Each prong of the weapon ends in an upright plate that meets the opponent wherever the drum, which reaches 10 mm further forward, does not. One design must serve left and right, 240 a year.

x is from the robot's centreline, heights from the drum's axis. The drum's gap ends at x 40 and the prong's outer corner is at x 70.5. Top and bottom sheets lie at heights ±18 to ±21, with front notches 11.7 wide at x 55.5. The prong's side wall has notches 6.2 high at ±5.5, reaching in from the corner to x 67.5. All these joints stay dry, as the plate slides out forwards.

Behind it, two 3 mm motor supports at x 45 and 61 are glued into it by tabs 10 high, centred at 8 and -13. An 18 mm square motor passes through both and needs air for 2 W of heat.

Blows of 100 N come from the front.

Blows should pass straight into the two motor supports, so the plate lies flat against their front edges and is only a cover between them. It is 3 mm MDF, cut by laser; turned about, the same cut fits the other side.

Tabs 11.5 mm wide at the top and 9.7 mm at the bottom enter the two sheets, and two 6 mm fingers enter the side wall. The supports' slots have 0.2 mm of play for glue. The outer slot runs out through the lower edge, because the tab would otherwise overhang it by a lip of under 2 mm. The inner lower slot opens there too, by 0.1 mm of its play. The strip between it and the drum's gap is 3.4 mm wide and hangs 10.1 mm down, held only at its top and by glue on one side. If the glue lets go, 100 N at its foot gives 100 × 10.1 / 5.1 = 198 MPa, so it can break off; the support beside it still stands. Outside the outer slot a strip 4.9 mm wide hangs likewise, 9.5 mm below the lower finger: 100 × 9.5 / 7.35 = 129 MPa, so it can break off too.

A window of 9.6 x 28 mm gives the motor air. It costs strength. The band below it is 5.5 mm high and spans 13 mm between supports. If the lower sheet behind the tab gives no help, a point blow of 100 N at its middle gives 100 × 13 / 4 / 8.25 = 39 MPa, more than MDF is sure to bear. Over a support the plate is backed up to height 13, where the supports end; above that only its top tab bears, on the upper sheet. It should be sold as a spare, but with both supports glued in and the screw block on the outer one, because a broken plate can't be freed from its glued tabs. The motor and the screwed spacer that ties the supports are moved over from the old ones. The motor's two leads are laced through the outer support, so they are unsoldered and then soldered on again as they were. The motor is bedded in fresh silicone, which sets with the drum clamped to both motors.

CAD program (FreeCAD, mm):

```python
"""Nose plate."""

import FreeCAD as App
import Part
from FreeCAD import Vector

T = 3  # MDF
PLAY = 0.2  # of a glued tab in its notch
FINGER = 10
MODULE_H = 42
MODULE_INSIDE = MODULE_H - 2 * T
NOSE_X = (40, 70.5)
NOSE_TAB_X, NOSE_TAB = 55.5, 11.5
NOSE_FINGERS, NOSE_FINGER = [-5.5, 5.5], 6
NOSE_WINDOW, NOSE_WINDOW_UP, NOSE_WINDOW_R = (9.6, 28), -1.5, 3.5
CRADLE_X = (45, 61)
CRADLE_TOP = 13
CRADLE_TABS = [CRADLE_TOP - FINGER / 2, (FINGER - MODULE_INSIDE) / 2]


def block(x, y, width, height):
    """A box as thick as the plate, centred on (x, y)."""
    return Part.makeBox(width, height, T, Vector(x - width / 2, y - height / 2, 0))


plate = Part.makeBox(NOSE_X[1] - NOSE_X[0] - T, MODULE_INSIDE, T, Vector(NOSE_X[0], -MODULE_INSIDE / 2, 0))
tabs = [block(NOSE_X[1] - T, up, 2 * T, NOSE_FINGER) for up in NOSE_FINGERS]
tabs.append(block(NOSE_TAB_X, 0, NOSE_TAB, MODULE_H))
plate = plate.multiFuse(tabs).removeSplitter()

for x in CRADLE_X:
    for up in CRADLE_TABS:
        plate = plate.cut(block(x, up, T + PLAY, FINGER + PLAY))
# the outer slot runs out through the tab
plate = plate.cut(block(CRADLE_X[1], -MODULE_H / 2, T + PLAY, 2 * T))

window = block(sum(CRADLE_X) / 2, NOSE_WINDOW_UP, *NOSE_WINDOW)
corners = [e for e in window.Edges if abs(e.CenterOfMass.z - T / 2) < 1e-6]
plate = plate.cut(window.makeFillet(NOSE_WINDOW_R, corners))

result = plate.removeSplitter()
Part.show(result)
```
